- A dark, textured trim piece for the right flank of a robotic mower, just ahead of the wheel. It closes a window in the body shell.
- Datum: ground under the drive axle's middle; nose −y, right side −x, z up, mm.
- Window, seen along x: a crescent. Its front edge is an arc through (y,z) (−150,126), (−132,187), (−105,247); its rear edge an arc through (−70,221), (−111,181), (−135,126). Corner radii are 7 at the top and 4 at the bottom.
- The window has a ledge 2.4 wide, 1.8 under the shell's surface, for adhesive.
- The surface there roughly follows a cone about the axle (z105): x−196 at radius 139, 1.05 nearer the middle for each mm further out.
- A panel screw of 4.2 mm at (−134,−98) can hold it too; the panel's ear has its underside at z224.
- Sees sun, hose jets and kicked stones. 100,000 a year.

Stones and jets hit this face, so I mould it in polycarbonate for toughness. It must be a dark, UV-stabilised grade, since plain polycarbonate turns brittle in the sun. It draws along x, square to the flank, and its edge has 0.6° of draft and 0.15 mm of play in the window.

The outer face follows the cone about the axle, so it runs with the wheel arch. A frame stands 1.4 mm above the middle field. The field is filled with small hexagonal pockets another 0.6 mm deep, all along the draw direction, so the texture needs no slides.

Its back stops 1.7 mm under the shell's surface, which leaves 0.1 mm for adhesive on the ledge.

Glue alone could peel under a hose jet. A flat lug 12 mm wide therefore reaches inward to the panel screw, with a 4.6 mm hole. The hole runs upright, across the draw, so the mould needs one slide for it. The lug is about 2.4 mm thick there and lies against the underside of the panel's ear, so one screw clamps both.

The model, in build123d:

```python
"""Right insert."""

from functools import cache
from math import cos, radians, sin, tan
from build123d import *

THIN = 2.5
DRAFT, FINE_DRAFT = 1.5, 0.6
CLEAR = 4.6
AXLE_Z = 105
HULL = [
    [(0, -470, 165), (60, -470, 164), (110, -470, 159), (136, -470, 151), (144, -470, 136), (150, -470, 121), (153, -470, 108), (156, -470, 92)],
    [(0, -425, 196), (60, -425, 195), (116, -425, 187), (147, -425, 175), (156, -425, 152), (161, -425, 130), (164, -425, 110), (166, -425, 92)],
    [(0, -365, 218), (63, -365, 217), (119, -365, 209), (154, -365, 197), (162, -365, 170), (168, -365, 141), (172, -365, 115), (174, -365, 92)],
    [(0, -290, 238), (65, -290, 237), (121, -290, 228), (157, -290, 218), (165, -290, 188), (171, -290, 152), (176, -290, 119), (178, -290, 92)],
    [(0, -215, 250), (64, -215, 249), (123, -215, 241), (160, -215, 234), (167, -215, 200), (174, -215, 159), (180, -215, 123), (183, -215, 92)],
    [(0, -150, 258), (64, -150, 257), (123, -148, 251), (161, -145, 245), (167, -155, 207), (175, -168, 165), (182, -173, 125), (185, -174, 92)],
    [(0, -105, 261), (64, -105, 260), (123, -105, 256), (161, -106, 249), (168, -123, 210), (176, -140, 166), (183, -148, 127), (187, -150, 92)],
    [(0, -70, 263), (62, -70, 262), (121, -70, 258), (167, -78, 248), (201, -90, 218), (203, -122, 175), (204, -133, 129), (206, -132, 92)],
    [(0, -30, 264), (61, -30, 263), (119, -30, 259), (167, -37, 248), (213, -48, 225), (216, -83, 179), (217, -105, 132), (219, -107, 92)],
    [(0, 20, 264), (59, 20, 263), (116, 20, 259), (164, 20, 248), (214, 15, 225), (221, 0, 182), (224, -15, 134), (226, -20, 92)],
    [(0, 75, 261), (56, 75, 260), (110, 75, 257), (153, 75, 247), (189, 75, 215), (205, 70, 178), (215, 65, 135), (220, 65, 92)],
    [(0, 125, 257), (52, 125, 255), (100, 125, 251), (135, 125, 242), (157, 125, 210), (176, 125, 173), (197, 125, 134), (209, 125, 92)],
    [(0, 175, 247), (46, 175, 246), (88, 175, 242), (114, 175, 231), (131, 175, 201), (149, 175, 167), (174, 175, 131), (194, 175, 92)],
]
NOSE = [(0, -461), (60, -459), (110, -448), (138, -430), (156, -404), (172, -374), (209, -303)]  # plan of the lip
TAIL = [(0, 158), (60, 157), (115, 154), (152, 146), (178, 125), (202, 103), (240, 66)]  # plan at the sill
TAIL_RISE = [(85, 0), (125, 1.5), (165, 3), (205, 5), (232, 7), (252, 18), (272, 42)]  # height, set-back
PANEL_FOOT = 224
PANEL_EARS = [(134, -98), (127, 30)]
HAUNCH_R, HAUNCH_X, HAUNCH_SLOPE = 139, 196, 1.05
HONEYCOMB = 5.5
LEDGE_DEEP = 1.8


def polar(r, angle, y=0):
    return r * cos(radians(angle)), y + r * sin(radians(angle))


def lean(height, draft=DRAFT):
    return abs(height) * tan(radians(draft))


def post(at, d, tip, root, draft=FINE_DRAFT):
    """An upright round of diameter d at the height tip, which widens by its draft toward the height root."""
    plane = Plane((at[0], at[1], tip), x_dir=(1, 0, 0), z_dir=(0, 0, root - tip))
    return Solid.make_cone(d / 2, d / 2 + lean(root - tip, draft), abs(root - tip), plane) if draft else Solid.make_cylinder(d / 2, abs(root - tip), plane)


def hole(at, d, start, end):
    return post(at, d, start, end, 0)


def pad(at, w, l, r, root, tip, draft=DRAFT):
    """An upright rounded block, w by l at the height root, which narrows by its draft toward the height tip."""
    plane = Plane((at[0], at[1], root), x_dir=(1, 0, 0), z_dir=(0, 0, tip - root))
    face = Face.make_rect(w, l, plane)
    face = face.fillet_2d(r, face.vertices()) if r else face
    return Solid.extrude_taper(face, (0, 0, tip - root), draft) if draft else Solid.extrude(face, (0, 0, tip - root))


def turned(profile):
    """A profile of (radius, z) revolved about z."""
    return Solid.revolve(Face(Wire.make_polygon([(r, 0, z) for r, z in profile])), 360, Axis.Z)


def blend(points, steps=2):
    """Points on the smooth curve that the given ones steer, from the first to the last."""
    p = [Vector(point) for point in points]
    p = [p[0] * 2 - p[1], *p, p[-1] * 2 - p[-2]]
    weights = [((1 - t) ** 3, 3 * t**3 - 6 * t**2 + 4, -3 * t**3 + 3 * t**2 + 3 * t + 1, t**3) for t in (k / steps for k in range(steps))]
    return [sum((q * (w / 6) for q, w in zip(p[i : i + 4], ws)), Vector()) for i in range(len(p) - 3) for ws in weights] + [p[-2]]


def whole(half):
    return [(-x, *rest) for x, *rest in half[:0:-1]] + list(half)


def curve(points):
    return Edge.make_spline(points, parameters=list(range(len(points))))


def skin(rows, back, depth=0.0, ruled=False):
    """A solid lofted through symmetric sections and closed toward back. With depth, its surface lies so far inside."""
    grid, back = [blend(whole(row)) for row in rows], Vector(back)
    grid = grid if ruled else list(zip(*map(blend, zip(*grid))))
    along, wires = Vector(0, 1, 0) if back.Z else Vector(0, 0, 1), []
    for i, row in enumerate(grid):
        before, after = grid[max(i - 1, 0)], grid[min(i + 1, len(grid) - 1)]
        normals = [(row[min(j + 1, len(row) - 1)] - row[max(j - 1, 0)]).cross(after[j] - before[j]).normalized() for j in range(len(row))]
        normals = [n - along * n.dot(along) for n in normals]
        inward = depth if normals[len(row) // 2].dot(back) > 0 else -depth
        points = [p + n * (inward / n.dot(n)) for p, n in zip(row, normals)]
        wires.append(Wire([curve(points), *Wire.make_polygon([points[-1], points[-1] + back, points[0] + back, points[0]], close=False).edges()]))
    return Solid.make_loft(wires, ruled)


def level(plan, z, shift=0.0, narrow=0.0):
    return [(x * (1 - narrow / plan[-1][0]), y + shift, z) for x, y in plan]


@cache
def top(depth=0.0):
    return skin(HULL, (0, 0, -10 - depth), depth)


@cache
def hull(depth=0.0):
    """The shell's outer form, or what lies so deep under it."""
    nose = skin([level(NOSE, 60, -2, -1.4), level(NOSE, 290, 4, 1.6)], (0, 600, 0), depth, True)
    tail = skin([level(TAIL, 60)] + [level(TAIL, z, -back) for z, back in TAIL_RISE[1:]], (0, -600, 0), depth)
    return (top(depth) & nose) & tail


@cache
def insert_outline(grow=0.0, field=False):
    """A side insert seen along the axle, or the honeycomb field inside its frame."""
    front, rear = ([(-146, 130), (-129, 186), (-106, 237)], [(-82, 222), (-116, 181), (-138, 130)]) if field else ([(-150, 126), (-132, 187), (-105, 247)], [(-70, 221), (-111, 181), (-135, 126)])
    with BuildSketch(Plane.YZ) as sketch:
        with BuildLine():
            ThreePointArc(*front)
            Line(front[-1], rear[0])
            ThreePointArc(*rear)
            Line(rear[-1], front[0])
        make_face()
        fillet(sketch.vertices().sort_by(Axis.Y)[2:], 4 if field else 7)
        fillet(sketch.vertices().filter_by(lambda v: v.Y < front[0][1] + 0.1), 2.5 if field else 4)
        if grow:
            offset(amount=grow)
    return sketch.sketch.face()


def insert_prism(grow=0.0):
    """An insert's outline drawn inward with draft."""
    face = insert_outline(grow + 0.7).moved(Location((250, 0, 0)))
    return Solid.extrude_taper(face if face.normal_at().X < 0 else -face, (-102, 0, 0), FINE_DRAFT)


def haunch_x(r, rise):
    return HAUNCH_X + rise + (HAUNCH_R - r) * HAUNCH_SLOPE


def haunch(rise):
    """All that lies inboard of the cone that a side insert follows."""
    near, far = haunch_x(120, rise), haunch_x(200, rise)
    cone = turned([(0, 100), (200, 100), (200, far), (120, near), (0, near)])
    return Location((0, 0, AXLE_Z), (0, 90, 0)) * cone


def insert_field():
    """The sunk field of a side insert, with a bevelled edge."""
    edge, sections = insert_outline(field=True).outer_wire(), []
    places = [(edge @ (k / 90), Vector(1, 0, 0).cross(edge % (k / 90))) for k in range(90)]
    for grow, rise in ((0, None), (0, 1), (1, 3), (1, None)):
        points = [p + out * grow for p, out in places]
        points = [(haunch_x(abs(Vector(p.Y, p.Z - AXLE_Z)), rise) if rise else 130 + 100 * grow, p.Y, p.Z) for p in points]
        sections.append(Wire([Edge.make_spline(points, periodic=True, parameters=list(range(91)))]))
    return Solid.make_loft(sections, True) - haunch(1.2)


def along_axle(face):
    return Solid.extrude(face.moved(Location((130, 0, 0))), (100, 0, 0))


@cache
def make_left_insert():
    x, y = PANEL_EARS[0]
    cells = []
    for row in range(7):
        for step in range(26):
            r, angle = 141 + row * HONEYCOMB * 0.65, 122 + (step + row % 2 / 2) * 2.05
            corners = [polar(r + 1.9 * cos(radians(a)), angle + 0.93 * sin(radians(a))) for a in range(0, 360, 60)]
            if all(insert_outline(field=True).is_inside((0, u, AXLE_Z + v)) for u, v in corners):
                cells.append(along_axle(Face(Wire.make_polygon([(0, u, AXLE_Z + v) for u, v in corners]))))
    with BuildPart() as insert:
        add((insert_prism() & haunch(2.6)) - hull(LEDGE_DEEP - 0.1))
        add(insert_field(), mode=Mode.SUBTRACT)
        add(Compound(cells).cut(haunch(0.6)), mode=Mode.SUBTRACT)
        # A lug reaches in to the top panel's front screw
        add((Location((x + 58, y, PANEL_FOOT - THIN / 2), (0, 90, 0)) * pad((0, 0), 3.6, 13, 0, 0, -63, FINE_DRAFT)) & haunch(0))
        add(hole((x, y), CLEAR, 215, 230), mode=Mode.SUBTRACT)
    return insert.part


@cache
def make_right_insert():
    with BuildPart() as insert:
        add(make_left_insert())
        mirror(about=Plane.YZ, mode=Mode.REPLACE)
    return insert.part


result = make_right_insert()
```
